Needed: the flat lid of a tilting sensor head, on which a domed cap and a sun visor sit. Keep it light, because the tilt drive carries it. Five a year, outdoors and wet.

The head is a regular octagon, 250 mm across flats, with a 3 mm rounded upper edge. Eight M4 threads lie on a 240 mm circle, in line with the corners. The mouth is 208 mm across flats. A foam ring round it, out to 216 mm, pushes up with 0.2 N per mm of its length and is pressed by 0.5 mm.

The dome's flat rim has a 218 mm outer diameter and about 202 mm inner diameter, and needs support all round. The visor is a 4 mm sheet that shares the four front screws and lies on the lid outside the dome.

A flat sheet, laser-cut, tumbled and powder-coated, is all it takes: 5052, 2 mm thick.

The octagon is 240 mm across flats with 5 mm corners. That keeps its edge 5 mm inside the head's sides, clear of the rounded edge, and leaves about 7 mm of metal beside each 4.5 mm screw hole.

Under the dome the sheet does nothing, so I cut out a 172 mm circle. It saves 125 g at the top of the head, where the tilt drive feels it most. The dome's rim still lies wholly on metal, with 15 mm to spare inside, and can be bonded there.

The narrowest part of the ring is 34 mm wide. Between screws, 92 mm apart, the foam lifts it by about 0.12 mm. The foam is pressed by 0.5 mm, so the joint stays closed.

CAD program (OpenSCAD, mm):

```openscad
// Head lid.

$fn = 192;

CLEAR_4 = 4.5;  // clearance hole, ISO 273
LID_FLATS = 240;
LID_T = 2;
LID_PCD = 240;
DOME_R = 101;
eps = 0.01;

module circle_of(count, diameter, start = 0) {
    for (k = [0 : count - 1])
        rotate(start + 360 * k / count)
            translate([diameter / 2, 0])
                children();
}

module octagon(flats, radius) {
    offset(r = radius)
        offset(delta = -radius)
            rotate(22.5)
                circle(d = flats / cos(22.5), $fn = 8);
}

module lid() {
    difference() {
        linear_extrude(LID_T)
            octagon(LID_FLATS, 5);

        translate([0, 0, -eps])
            cylinder(r = DOME_R - 15, h = LID_T + 2 * eps);

        // the first four also hold the visor
        circle_of(8, LID_PCD, 112.5)
            translate([0, 0, -eps])
                cylinder(d = CLEAR_4, h = LID_T + 2 * eps);
    }
}

lid();
```
